A robot arm in a glazed café booth is bolted to a bench by a round foot. This part hides the foot from the front and both sides.

- The foot has a flange 173 mm across and 12 mm high, with M8 screw heads up to 20 mm above the bench. Above that it is a column 128 mm across.
- The arm is already bolted down when the part goes on, and stays so when it comes off for cleaning.
- A supply cable leaves the foot's back, 45 mm above the bench.
- The arm sweeps everything higher than 104 mm above the bench.
- Space on the bench: 500 × 500 mm.
- It carries only its own weight, and must not shift when wiped.
- Splashed with water and syrup.
- 150 are needed a year.

The arm can't be lifted, so the part has to come in from the side. I give the top a 140 mm slot, open to the back, which leaves 6 mm each side of the column and lets the cable out.

It is one blank of 2 mm DC01 steel, laser cut, with five flaps folded down: three sides and two 45° corners. The flaps stand on the bench by their edges, and gaps at the corners save welding. They are 0.9 mm wide on the top, where the bends begin, and between the upright flaps 2.5 mm inside and 4 mm outside. Powder coat protects the steel from splashes. It stands by its own weight, about 3.6 kg, and the column stops it after 6 mm to the sides and the back. Whether that is enough when it is wiped needs a test.

The part is 430 mm wide, 405 mm deep and 99 mm high. That hides nearly all of the column but leaves only 5 mm under the moving arm, which can trap a finger. The arm must be stopped before anyone reaches in.

The part in CadQuery (millimetres):

```python
"""Plinth."""

import math
import cadquery as cq


def tan(degrees):
    return math.tan(math.radians(degrees))


PLINTH_HIGH, PLINTH_HALF, PLINTH_BACK, PLINTH_CORNER = 99, 215, 190, 113
PLINTH_SLOT = 140
SHEET, BEND, FLAP_GAP = 2, 2, 1
PLINTH_OUTLINE = [(-PLINTH_HALF, PLINTH_BACK), (-PLINTH_HALF, PLINTH_CORNER - PLINTH_HALF), (PLINTH_CORNER - PLINTH_HALF, -PLINTH_HALF),
                  (PLINTH_HALF - PLINTH_CORNER, -PLINTH_HALF), (PLINTH_HALF, PLINTH_CORNER - PLINTH_HALF), (PLINTH_HALF, PLINTH_BACK)]


def plinth_flaps():
    """Each flap: the middle of its bend's inner edge on the top, the way it faces, its width."""
    flaps, last = [], len(PLINTH_OUTLINE) - 2
    for k, (a, b) in enumerate(zip(PLINTH_OUTLINE, PLINTH_OUTLINE[1:])):
        way = (cq.Vector(*b) - cq.Vector(*a)).normalized()
        out, mitre = cq.Vector(way.y, -way.x), (BEND + SHEET) * tan(22.5) + FLAP_GAP / 2
        a, b = cq.Vector(*a) + way * (mitre * (k > 0)), cq.Vector(*b) - way * (mitre * (k < last))
        flaps.append(((a + b) * 0.5 - out * (BEND + SHEET), out, (b - a).Length))
    return flaps


def plinth_top():
    points = [(mid + cq.Vector(-out.y, out.x) * (end * width / 2)).toTuple()[:2] for mid, out, width in plinth_flaps() for end in (-1, 1)]
    top = cq.Workplane("XY", origin=(0, 0, PLINTH_HIGH - SHEET)).polyline(points).close().extrude(SHEET)
    # open to the back: it slides round the foot
    slot = (
        cq.Workplane("XY", origin=(0, PLINTH_BACK, 0))
        .slot2D(2 * PLINTH_BACK + PLINTH_SLOT, PLINTH_SLOT, 90)
        .extrude(PLINTH_HIGH + SHEET)
    )
    return top.cut(slot)


def plinth_flap(mid, out, width):
    """The bend and the flap below it, drawn in section."""
    drop = PLINTH_HIGH - SHEET - BEND
    outer, mid_arc = BEND + SHEET, math.sqrt(0.5)
    return (
        cq.Workplane(cq.Plane(origin=mid + cq.Vector(0, 0, drop), xDir=out, normal=out.cross(cq.Vector(0, 0, 1))))
        .moveTo(0, outer)
        .threePointArc((outer * mid_arc, outer * mid_arc), (outer, 0))
        .lineTo(outer, -drop)
        .lineTo(BEND, -drop)
        .lineTo(BEND, 0)
        .threePointArc((BEND * mid_arc, BEND * mid_arc), (0, BEND))
        .close()
        .extrude(width / 2, both=True)
    )


plinth = plinth_top()
for mid, out, width in plinth_flaps():
    plinth = plinth.union(plinth_flap(mid, out, width))

result = plinth
```
